This part closes the floor of a panelboard's steel box and, turned over, its roof. Cables enter through it. Take x from the box's middle, y backward from its front plane, and height from the part's outer face.

- Side walls: inner faces 447 mm apart. Back wall: inner face at y 123.5. The side walls' front borders leave an opening 402 mm wide. The borders are 1.5 mm thick, from the front plane back, and the box's upright corners have an inside radius of 1.5 mm.
- A guard panel stands inside, from y 15 to 16.5, with its edge at height 27. A 12 mm finger must not get past that edge.
- Two brackets for the guard stand on the inside at x ±124, with their faces at y 16.5.
- Source cables: M50 glands at x ±59, y 78.
- Circuit cables: M25 glands at x ±116, ±154 and ±192, y 98; M20 glands at the same x, y 58.
- Openings stay shut until an electrician knocks them out.
- Indoor use; 800 a year.

Openings that stay shut until wanted settle the process. A turret press can punch a slug partway, which a laser cannot. Each of the 14 knockouts is pushed 1 mm into the box, so 0.5 mm of the 1.5 mm DC01 sheet is left to hold it. All round, that 0.5 mm would be too strong to knock out: at 250 N/mm2 in shear, an M50 slug would take about 20 kN and an M20 slug 8 kN. So each slug is sheared through all round except at four tabs, 2 mm wide and 0.5 mm thick, which together take 1 kN and give way to a hammer. Two opposite tabs would be a hinge: friction apart, about 5 N at its edge would swing an M50 slug open, where four tabs hold about 0.4 kN. The knockouts are 0.4 mm larger than the gland threads.

The front edge is folded twice, into a rim 24 mm high and a sill that runs back to y 16.3. With the rim alone, the way to the guard's edge would be 13.5 mm deep and 3 mm high, or 13.8 mm across, and a 12 mm finger would pass. With the sill, 3 mm is left. It ends 0.2 mm in front of the brackets' faces.

The rim is 401.6 mm wide, which leaves 0.2 mm at each side for welding. The plate behind it has the same play: each edge that meets the box stands back 0.2 mm, so the plate is 446.6 mm wide and reaches from y 1.7 to 123.3. If it filled the box's 447 mm, its 1 mm corner chamfers would run 0.09 mm into the box's bends; as it is, they clear them by 0.17 mm. All holes are symmetrical about the middle, so one part serves as floor and roof. It is powder coated with the welded box.

The part in CadQuery (millimetres):

```python
"""End cap. Floor or roof, with the rim that fits between the side rims and turns inward as a sill."""

import cadquery as cq

SHEET = 1.5
BEND = 2 * SHEET  # outside radius
SEAM = 0.2
RELIEF = 2
WIDTH = 450
DEPTH = 125
RIM = 24
RIM_X = WIDTH / 2 - RIM
BACK_Y, SIDE_X = DEPTH - SHEET, WIDTH / 2 - SHEET  # inner faces
GLANDS, GLAND_PLAY = [(50, [59], 78), (25, [116, 154, 192], 98), (20, [116, 154, 192], 58)], 0.4
KNOCKOUTS = [(gland + GLAND_PLAY, side * x, y) for side in (-1, 1) for gland, xs, y in GLANDS for x in xs]
KNOCKOUT_RISE, CAP_CORNER = 1, 1
KNOCKOUT_TAB, KNOCKOUT_SLIT = 2, 0.1  # four tabs hold each slug; the shear between them is drawn as a slit
FRONT_Y = 15


def mirrored(points):
    """The right half of an outline, completed by its left half."""
    return [(-x, y) for x, y in reversed(points)] + points


half, tab = SIDE_X - SEAM, RIM_X - SEAM
root = BEND + SHEET
sill = FRONT_Y + SHEET - SEAM

plate = (
    cq.Workplane("XY")
    .polyline(mirrored([(tab + RELIEF, root), (tab + RELIEF, SHEET + SEAM), (half, SHEET + SEAM), (half, BACK_Y - SEAM)]))
    .close()
    .extrude(SHEET)
    .edges("|Z")
    .edges("<X or >X")
    .chamfer(CAP_CORNER)
)

rim = (
    cq.Workplane("YZ", origin=(-tab, 0, 0))
    .polyline([
        (root, 0), (0, 0), (0, RIM), (sill, RIM),
        (sill, RIM - SHEET), (SHEET, RIM - SHEET), (SHEET, SHEET), (root, SHEET),
    ])
    .close()
    .extrude(2 * tab)
    .edges("|X").edges(">>Y[1]").fillet(BEND - SHEET)
    .edges("|X").edges("<Y").fillet(BEND)
)

cap = plate.union(rim)
for d, x, y in KNOCKOUTS:
    cap = cap.union(cq.Workplane("XY", origin=(x, y, 0)).circle(d / 2).extrude(SHEET + KNOCKOUT_RISE))
    cap = cap.cut(cq.Workplane("XY", origin=(x, y, 0)).circle(d / 2).extrude(KNOCKOUT_RISE))
    slit = cq.Workplane("XY", origin=(x, y, KNOCKOUT_RISE)).circle(d / 2).circle(d / 2 - KNOCKOUT_SLIT).extrude(SHEET)
    tabs = (
        cq.Workplane("XY", origin=(x, y, KNOCKOUT_RISE))
        .polarArray(d / 2, 0, 360, 4)
        .rect(KNOCKOUT_TAB, KNOCKOUT_TAB)
        .extrude(SHEET)
    )
    cap = cap.cut(slit.cut(tabs))

result = cap
```
